Students change the tool of a desktop robot arm at this flange, which 1,500 arms a year carry, one each. It hangs level under a driven disc 30 mm across. Taking the tool's turning axis as datum, two M3 screws at (0, ±12) join it to that disc across a gap of 3.4 mm. The suction tool's bracket hangs 5 mm below on M2.5 standoffs at (±7, ±7), and M3 screws at (±12, 0) locate it. A screw with a 3.8 mm head sits on the axis above and must be reachable from below with the bracket off. The tool lifts 0.1 kg, centred up to 56 mm below the flange, and may hold it sideways.

The flange needs three hole patterns in one plane and nothing more, so it is a flat disc, laser cut from 2 mm 5052 sheet. Its 30 mm diameter matches the disc above and leaves 1.4 mm of metal outside the M3 holes.

The four standoffs screw into M2.5 threads cut in the disc. Their studs are undercut for 0.7 mm at the shoulder, which leaves 1.3 mm of thread in the sheet, or nearly three turns each. Held sideways, the part's moment is 0.1 x 9.81 x 0.056 = 0.055 N m. Over 14 mm that pulls on a pair of standoffs with about 4 N, so threads one sheet deep are ample, and a student has no nuts to hold there.

The four M3 positions are plain 3.2 mm holes. An 8 mm hole in the middle lets the driver and the screw's head through, so the whole tool can come off its servo from below. After tapping, the disc is tumbled smooth, as hands touch it often, and anodised.

The part in OpenSCAD (millimetres):

```openscad
// Tool disc. The flange for a cup, magnet or claw.

$fn = 96;

T = 2;
TIE_HOLE = 3.2;  // clearance holes for M3 screws
DISC_D = 30;
DISC_R = 12;
DISC_SCREWS = [[0, -DISC_R], [0, DISC_R]];
TOOL_SCREWS = [[-DISC_R, 0], [DISC_R, 0]];  // for other tools, only locates the cup's bracket
STUD_AT = 7;
STUDS = [for (i = [-1, 1], j = [-1, 1]) [i * STUD_AT, j * STUD_AT]];

linear_extrude(T)
    difference() {
        circle(d = DISC_D);
        circle(d = 8);  // way for the spline's screw
        for (p = concat(DISC_SCREWS, TOOL_SCREWS))
            translate(p) circle(d = TIE_HOLE);
        for (p = STUDS)
            translate(p) circle(d = 2.5);
    }
```
